A racing quadcopter carries its battery strapped beneath a flat plate. Something must lie between the two that stops the battery from creeping and keeps it off the screw heads. The craft also stands on it when no battery is fitted.

- Four button heads, 5.7 mm across and 1.65 mm high, project from the plate at (±15.25, ±15.25) mm from its centre. A key must reach them with the part in place.
- The battery strap passes on the left and right, 18 mm from the centre.
- The strap presses the battery up with about 50 N.
- It stays on the plate when the battery is taken off.
- Dry outdoor use, 300 a year.

Grip and a soft seat call for rubber. Natural rubber sheet with an adhesive back stays on the plate by itself and can be laser-cut with its backing paper on, so no die is needed.

The pad is 3 mm thick, which puts its face 1.35 mm beyond the screw heads. Its area is about 1,000 mm², so 50 N gives 0.05 MPa. With rubber of some 1.5 MPa stiffness that is a squeeze of 0.1 mm, and the battery never reaches the heads.

It is 33 mm square, 16.5 mm from the centre to each side, and clear of the strap. The corners are notched to a radius of 3.6 mm round each screw, 0.75 mm more than the head, so a screw can be turned or taken out without lifting the pad. The tips beside the notches are rounded to 1 mm, since sharp rubber corners peel first.

CAD program (build123d, mm):

```python
"""Battery pad."""

import math
from build123d import *

STACK = 30.5  # standard flight stack: four M3 on a 30.5 mm square
GRIP_W, GRIP_T, GRIP_NOTCH_R, GRIP_CORNER_R = 33, 3, 3.6, 1  # the battery's rubber pad, taller than the bolt heads and notched round them


def polar(reach, angle, x=0):
    return x + reach * math.cos(math.radians(angle)), reach * math.sin(math.radians(angle))


def turned(corners, count):
    """The corners repeated round the origin."""
    return [(*polar(math.hypot(x, y), math.degrees(math.atan2(y, x)) + 360 * k / count), r) for k in range(count) for x, y, r in corners]


def outline(corners):
    """A face bounded by arcs (x, y, radius) and their common tangents, anticlockwise. A hollow arc has a negative radius, a sharp corner none."""
    sides = []
    for (x0, y0, r0), (x1, y1, r1) in zip(corners, corners[1:] + corners[:1]):
        heading = math.atan2(y1 - y0, x1 - x0) + math.asin((r0 - r1) / math.hypot(x1 - x0, y1 - y0))
        out = Vector(math.sin(heading), -math.cos(heading))
        sides.append((Vector(x0, y0) + out * r0, Vector(x1, y1) + out * r1))
    edges = []
    for (start, end), (after, _) in zip(sides, sides[1:] + sides[:1]):
        edges.append(Edge.make_line(start, end))
        if (after - end).length > 1e-6:
            edges.append(Edge.make_tangent_arc(end, end - start, after))
    return Face(Wire(edges))


out, aside = GRIP_W / 2 - GRIP_CORNER_R, STACK / 2 - GRIP_NOTCH_R - GRIP_CORNER_R
quarter = [(out, aside, GRIP_CORNER_R), (STACK / 2, STACK / 2, -GRIP_NOTCH_R), (aside, out, GRIP_CORNER_R)]
with BuildPart() as pad:
    with BuildSketch():
        add(outline(turned(quarter, 4)))
    extrude(amount=GRIP_T)

result = pad.part
```
